In each pole of a rotary SF6 switch, two blades swing up and grip a fixed contact under the busbar conductor. Please design that contact. It carries 630 A, and 25 kA for 2 s. When the switch is earthed, the blades below it are at earth potential while it may see a 185 kV impulse, so the side toward the shaft matters most.

Datum is the conductor's lower end, on its vertical axis; the shaft's axis is 117 mm below. The conductor is 28 mm in diameter there and cut away to half its thickness for the lowest 24 mm, on the right as seen from the front, with an M8 thread across it 12 mm up. The screw has a spring washer 18 mm in diameter.

The blades are 35 mm wide, pinch a thickness of 32 mm with 122 N each, and grip 19 mm below the datum. They leave toward the front. An arc cap with an M24 x 1 spigot, 8 mm long, joins there, 19 mm in front of the axis at the same height. Annual quantity: 1,800, three to a switch.

A screw up through the contact would put its head where the field is strong. This contact has a tang instead, which laps the conductor and takes its M8 screw from the side. The face toward the shaft stays smooth and unbroken.

The tang is a half round of 28 mm diameter. It is 23.6 mm long, 0.4 mm short of the lap, so that the conductor's end lands on the step. At its root it has 308 mm², or 2.0 A/mm² at 630 A. The screw's well is 18.5 mm in diameter, just over the washer, and leaves 6 mm of copper to clamp.

The head is a 34 mm round lying along the blades' path, with a ball end behind. Two milled lands, 32 mm apart, take the blades. The front tapers at 15° to the arc cap, whose M24 x 1 thread is 9 mm deep.

It is forged copper, milled only on the lands, lap, tang's end, screw seat and cap seat, then silver plated for the sliding and bolted faces.

The model, in CadQuery:

```python
"""Upper contact."""

from math import radians, sin, tan
import cadquery as cq

PLAY = 0.4  # between the tang's end and the shoulder of the conductor's lap
UPPER_SEAT_H = 117
LAP_L, LAP_GRIP = 24, 6  # half-lap of upper conductor and contact: its screw lies across, where the field is weak
HEAD_D, CONTACT_T = 34, 32  # the head is a round along the blades' path; across its two lands
TRACK_R = 98
HEAD_Z = UPPER_SEAT_H - TRACK_R
HEAD_BACK, HEAD_FRONT = 5, 19  # from the middle of the blades to the centre of the round end, and to the arc cap
HEAD_TAPER, HEEL_D, HEEL_BLEND = 4.5, 28, 1.5
SCREW_WELL_D = 18.5
KNOB_LEAD = 15
ARC_THREAD = 24
ARC_PITCH = 1
ARC_TAP = 9
ARC_DRILLED = 11
CLEAR = {4: 4.5, 6: 6.6, 8: 9}


def head_round():
    """A head's round along y: its ball end lies at the back, and its front tapers to the arc cap."""
    r, front = HEAD_D / 2, HEAD_BACK + HEAD_FRONT
    return (
        cq.Workplane("XY", origin=(0, -HEAD_BACK, HEAD_Z))
        .moveTo(0, -r)
        .threePointArc((r * sin(radians(45)), -r * sin(radians(45))), (r, 0))
        .lineTo(r, front - HEAD_TAPER)
        .lineTo(r - HEAD_TAPER * tan(radians(KNOB_LEAD)), front)
        .lineTo(0, front)
        .close()
        .revolve(360, (0, 0, 0), (0, 1, 0))
    )


def contact_head(foot):
    """The round that the closed blades pinch, on a heel that ends at z = foot. Its front faces +y."""
    heel = cq.Workplane("XY", origin=(0, 0, foot)).circle(HEEL_D / 2).extrude(HEAD_Z - foot)
    return (
        head_round()
        .union(heel)
        # the seam between heel and round
        .edges(cq.selectors.BoxSelector((-16, -16, 0), (16, 16, 12)))
        .fillet(HEEL_BLEND)
    )


def make_upper_contact():
    """Its tang laps the conductor, whose end stands on the step, z = 0. z points down, toward the shaft; the side there is unbroken."""
    lands = cq.Workplane("XY").box(CONTACT_T, 4 * HEAD_D, 4 * HEAD_D)
    lap = (
        cq.Workplane("XY")
        .box(HEAD_D, 2 * HEAD_D, LAP_L, centered=(False, True, False))
        .translate((-HEAD_D, 0, -LAP_L))
    )
    return (
        contact_head(PLAY - LAP_L)
        .intersect(lands)
        .cut(lap)
        .copyWorkplane(cq.Workplane("YZ", origin=(CONTACT_T / 2, 0, -LAP_L / 2)))
        .cboreHole(CLEAR[8], SCREW_WELL_D, CONTACT_T / 2 - LAP_GRIP)
        .copyWorkplane(cq.Workplane("ZX", origin=(0, HEAD_FRONT, HEAD_Z)))  # for the arc cap
        .cboreHole(ARC_THREAD - ARC_PITCH, ARC_THREAD, ARC_TAP, ARC_DRILLED)
    )


result = make_upper_contact()
```
